Four fingers of a prosthetic hand turn about one line. A single elastic piece along that line must centre them and spring each one open separately.

- Datum: y along the axis. Finger seats, each 2.2 mm long, are centred at y −34.5 (index), −11.5, 11 and 32 mm.
- Seats and the palm's windows are 6.7 × 3.2 mm. The palm's hole ends at y −46, where only a 2 mm hole for a thread leads on and out under the index, and is open at the little finger.
- Round bores leave the piece free beside each seat: 7 mm both sides at the index, 9 and 9, 9 and 8.5, then 8 and 7 mm.
- Each finger swings 70°, from a preload of 28° (little finger 20°).
- Each finger's hub, of 5.5 mm radius, turns in a bearing of 5.8 mm radius in the palm, which takes the tendon's pull. The elastic piece centres the finger only within that play.
- The index must be the stiffest of the four.
- It is drawn in by a thread sewn through its end at the index, must stay put in use, and must come out for replacement.
- Several hundred grips a day; 100 pieces a year.

Polyurethane rubber of 85 Shore A is stiff enough to hold in a window and still twists. Cutting it by laser from 3 mm sheet needs no mould, and the sheet gives the thickness, so every other feature lies in a flat profile.

The bar is 88 mm long and 6.5 mm wide where it is held, which leaves 0.2 mm to slide through. In the bores it narrows to waists, so the twist stays there and each finger works its own stretch. The waists are 5 mm wide, but 5.4 mm at the index; with the shorter bores there, that makes it the stiffest. It is also the most strained: 98° over 7 mm gives about 0.9 × 3 × 1.71 / 7 = 66 % shear at the stop.

Only the last key, at the little finger, is wider, at 7.2 mm. It is squeezed by 0.5 mm once the bar is home, and holds it there without making the whole length tight.

The model, in build123d:

```python
"""Knuckle bar."""

from typing import NamedTuple
from build123d import *

BAR_W, BAR_H, KEY_L = 6.5, 3, 2.2
WAIST_R, KEY_R = 0.8, 0.25
BAR_PLAY, BAR_SQUEEZE = 0.2, 0.5  # only the last key is squeezed, once the bar is home
WINDOW = (BAR_W + BAR_PLAY, BAR_H + BAR_PLAY)  # the soaped bar slides through


class Joint(NamedTuple):
    """Angles run from the tongue's own link toward the palm side."""
    cheek: float  # radius of the fork's cheeks
    lip: float  # radius of the tongue's end
    at: tuple = (0, 0)  # x and z of the axis in the digit
    link: int = -1  # the way along x in which the tongue's link lies
    swing: float = 70
    tongue: float = 10
    window: float = 0
    back: float = -62  # where the link's shoulders end on the back of the hand
    shoulder: float = 55  # where they end on the palm side; the fork begins one swing further on
    ledge: float = 175  # where the lip lands when the digit is open
    horns: bool = True
    cord: float = 11.5  # radius at which the tendon leaves each piece
    twist: tuple = (9, 9)  # free lengths of the bar on the -y and +y side of the seat
    waist: float = 5  # the bar's width along them
    preload: float = 28  # the seat is turned against the windows, so that the bar holds the digit open against its weight even after the rubber has set
    flare: float = 2.5  # radius between the tongue and the shoulders
    skew: float = 0  # the axis is turned about z, so that the tip curls toward the thumb


def tip_joint(cheek, lip, at, **other):
    return Joint(cheek, lip, at, link=1, swing=80, tongue=7.5, window=-27, back=-110, shoulder=22, ledge=140, cord=8.6, twist=(5.8, 5.8), waist=3, preload=24, flare=0)._replace(**other)


class Digit(NamedTuple):
    place: Location
    base: Joint
    end: Joint
    knot: tuple  # x and z of the post that the tendon is tied to, and the angle at which its pocket opens
    rows: tuple  # control sections of the skin: x and z on the back, x and z on the pad, width
    full: float = 1.03  # 1 makes the sections ellipses


INDEX = Digit(Pos(0, -34.5, 0), Joint(15.5, 19.5, cord=10.5, twist=(7, 7), waist=5.4), tip_joint(10, 11, (-38.5, -11.5), skew=8), (-59, -40, -15), (
    (22, 18, 22, -15, 25), (9, 21, 9, -15, 25), (-5, 15, -4, -16, 25), (-20, 7, -14, -19, 24), (-32, 0, -25, -21, 22), (-43, -2, -33, -22, 21), (-48, -6, -36, -24, 20),
    (-53, -14, -40, -29, 18), (-63, -22, -48, -33, 18), (-66, -24, -51, -33, 18), (-67, -29, -52, -35, 18), (-73, -46, -55, -50, 19), (-74, -52, -61, -55, 13)))
MIDDLE = Digit(Pos(0, -11.5, 0), Joint(20, 22), tip_joint(11.5, 11.5, (-48, -9)), (-71, -42, -15), (
    (22, 22, 22, -15, 24), (9, 24, 9, -14, 24), (-5, 19, -4, -14, 23), (-22, 12, -18, -13, 21), (-36, 5, -31, -16, 19), (-49, 0, -41, -19, 19), (-55, -2, -45, -19, 19),
    (-63, -12, -50, -26, 19), (-74, -22, -59, -32, 18), (-78, -25, -64, -33, 18), (-79, -30, -63, -36, 18), (-85, -52, -69, -56, 18), (-87, -58, -74, -61, 12)))
RING = Digit(Pos(0, 11, 0), Joint(17, 21.5, twist=(9, 8.5)), tip_joint(9, 10, (-46, -7)), (-67, -41, -15), (
    (22, 22, 22, -15, 23), (9, 23, 9, -15, 23), (-5, 17, -4, -15, 22), (-22, 10, -19, -13, 20), (-35, 5, -31, -14, 18), (-47, 1, -39, -16, 19), (-54, -3, -43, -18, 19),
    (-62, -14, -50, -26, 18), (-72, -24, -58, -33, 17), (-74, -26, -59, -34, 17), (-75, -31, -60, -37, 17), (-80, -47, -65, -51, 17), (-83, -56, -72, -59, 11)))
LITTLE = Digit(Pos(0, 32, 0), Joint(11, 18, tongue=8, cord=11, twist=(8, 7), preload=20, flare=0), tip_joint(9, 8.5, (-32, -7), cord=8, twist=(4.6, 4.6), waist=2), (-50, -30, -15), (
    (22, 15, 22, -15, 18), (9, 17, 9, -15, 18), (-5, 13, -4, -15, 17), (-14, 7, -13, -12, 16), (-24, 4, -22, -13, 15), (-32, 2, -26, -14, 16), (-39, -2, -30, -17, 16),
    (-43, -8, -33, -19, 15), (-51, -12, -39, -21, 15), (-55, -15, -42, -23, 15), (-56, -21, -44, -26, 15), (-62, -35, -49, -39, 15), (-63, -43, -54, -46, 10)))
FINGERS = (INDEX, MIDDLE, RING, LITTLE)
KNUCKLE_BAR_Y = (-45.8, 42.2)
ends = KNUCKLE_BAR_Y
seats = [(finger.place.position.Y, finger.base) for finger in FINGERS]

nose, tail = ends
waists = [(y + side * (KEY_L + length) / 2, length, joint.waist) for y, joint in seats for side, length in zip((-1, 1), joint.twist)]
last = waists[-1][0] + waists[-1][1] / 2
with BuildPart() as bar:
    with BuildSketch() as profile:
        with Locations((0, nose)):
            Rectangle(BAR_W, tail - nose, align=(Align.CENTER, Align.MIN))
        with Locations((0, last)):
            Rectangle(WINDOW[0] + BAR_SQUEEZE, tail - last, align=(Align.CENTER, Align.MIN))
        for y, length, width in waists:
            with Locations(*[(side * (width + BAR_W) / 2, y) for side in (-1, 1)]):
                RectangleRounded(BAR_W, length, min(WAIST_R, (BAR_W - width) / 4), mode=Mode.SUBTRACT)
        fillet([corner for corner in profile.vertices() if abs(corner.X) > BAR_W / 2 - 0.01], KEY_R)
    extrude(amount=BAR_H / 2, both=True)

result = bar.part
```
